I need the cross member of the robot's bumper frame. It takes what the bumper gets and passes it to the chassis.

Datum: x forward from the wheelbase's middle, y from the centre line, z from the floor. Two 3 mm steel side plates, centred at y ±78.6, carry it; they will be cut to fit round it. Two steel arms, 30 mm wide, from z 82 to 97, butt against its front at x 366, centred at y ±122. All of these are welded on.

The chassis ends at x 332. Stay above z 80 and below z 98, where a cable crosses.

At worst a foot stands on the bumper's end. Then one arm pushes down with 1,160 N, 50 mm ahead of your part's middle. The robot is also lifted and towed here. It gets scraped and wet. Each robot has one at either end: 200 a year.

The arm pushes down outside the side plate and ahead of the member, so the part is bent and twisted at once. A closed tube handles both, and stock tube needs only a saw cut.

I use rectangular tube, 30 by 15 mm with a 1.5 mm wall, in S235, which welds easily. Laid flat from z 82 to 97, it fits under the cable and lines up with the arms. At 282 mm long it runs 4 mm past each arm, which leaves room for the weld.

The arm's centre is 42 mm outside the side plate. Bending is 1,160 × 42/607 = 80 MPa. Twist adds a shear of 1,160 × 50/(2 × 385 × 1.5) = 50 MPa. The push itself adds 1,160/(2 × 13.5 × 1.5) = 29 MPa of shear in the upright walls, and in the front one it runs the same way as the twist: 79 MPa. Together with the bending that is at most about 160 MPa, two thirds of the yield of 235. Weld notches will see more, so the frame should be load-tested.

It is powder coated after welding, so the joints are covered too. The powder doesn't reach far into the tube, though, and through open ends water would rust the 1.5 mm wall from inside. So each end is closed with a plastic plug for 30 by 15 by 1.5 mm tube, pressed in after coating. It is bedded in sealant, since its ribs alone would let water seep past.

The model, in OpenSCAD:

```openscad
// Bumper bracket. The cross tube; with its arms and side plates it bears a foot of 800 N on the bumper's end, which loads one arm with 1,160 N, and the robot is lifted and towed by it.

$fn = 96;

eps = 0.01;

bumper_arm_y = 122;
// width, height, wall; its inner and its lower face
bumper_tube = [30, 15, 1.5];
bumper_tube_x = 336;
bumper_tube_z = 82;

reach = bumper_arm_y + bumper_tube[0] / 2 + 4;  // a plastic plug closes each end after coating

module rounded_rectangle(width, height, radius) {
    offset(r = radius)
        square([width - 2 * radius, height - 2 * radius], center = true);
}

// Runs along y, centred on the origin.
module tube(size, length) {
    width = size[0];
    height = size[1];
    wall = size[2];
    rotate([90, 0, 0])
        difference() {
            linear_extrude(height = length, center = true)
                rounded_rectangle(width, height, wall + 1);
            linear_extrude(height = length + 2 * eps, center = true)
                rounded_rectangle(width - 2 * wall, height - 2 * wall, 1);
        }
}

translate([bumper_tube_x + bumper_tube[0] / 2, 0, bumper_tube_z + bumper_tube[1] / 2])
    tube(bumper_tube, 2 * reach);
```
